When a 400 A switch opens under load, an arc follows the blade as it leaves its contact. A stack of five of these parts per pole has to draw that arc in, split it and cool it.

Take x from the blade's centre plane, and y from the inner face of the chute's rear wall toward the fuse.

- The 6 mm thick blade travels through the stack at right angles to the plates. Its tip comes to y = 7 and must touch nothing.
- Each plate slides into two facing grooves, 1.9 mm deep. Their bottoms are 34.2 mm apart at the mouth and 33.9 mm at the rear wall. They are 2 mm wide at the mouth and narrow to 1.7 mm at the rear wall.
- A hood closes the front at y = 20.3.
- Grooves repeat every 3.5 mm.
- The air is hot and ionised during a break, and otherwise dry.

With three poles in a switch, 300,000 are used a year.

Steel is magnetic, so the arc's own field pulls it into a notch in the plate. Plain DC01 does this cheaply, and one press stroke blanks the whole outline. Zinc plating keeps rust off.

At 1.5 mm thick, the plate enters the 1.7 mm end of its groove and leaves 2 mm of air to the next plate. It is 33.6 mm wide, 0.1 to 0.3 mm short of each groove's bottom, and 19.9 mm long, so the hood holds it in without squeezing it.

The notch is open toward the fuse. It narrows from 13 mm at the mouth to 9 mm near its end, which leads the arc inward. Beside the blade's tip about 1.8 mm stays free, and ahead of it at least 3 mm. A 3 mm web behind the notch joins both halves. The corners have a 0.8 mm radius.

The part in OpenSCAD (millimetres):

```openscad
// Arc plate. Here y runs from the fuse's middle toward the chute's rear wall,
// whose inner face is at y = 82: the brief's y is 82 minus this y.

$fn = 96;

CHUTE_Y = [62, 82];
CHEEK_X = [17, 19.3];
ARC_T = 1.5;
ARC_R = 0.8;
ARC_HALF = [
    [0, 79],
    [4.5, 77.8],
    [6.5, CHUTE_Y[0] + 0.1],
    [CHEEK_X[0] - 0.2, CHUTE_Y[0] + 0.1],
    [CHEEK_X[0] - 0.2, CHUTE_Y[1]]
];
ARC_OUTLINE = concat(
    ARC_HALF,
    [for (i = [len(ARC_HALF) - 1 : -1 : 1]) [-ARC_HALF[i][0], ARC_HALF[i][1]]]
);

// notched splitter plate
module plate() {
    linear_extrude(height = ARC_T)
        // round outer and inner corners alike
        offset(r = -ARC_R)
            offset(r = 2 * ARC_R)
                offset(delta = -ARC_R)
                    polygon(ARC_OUTLINE);
}

plate();
```
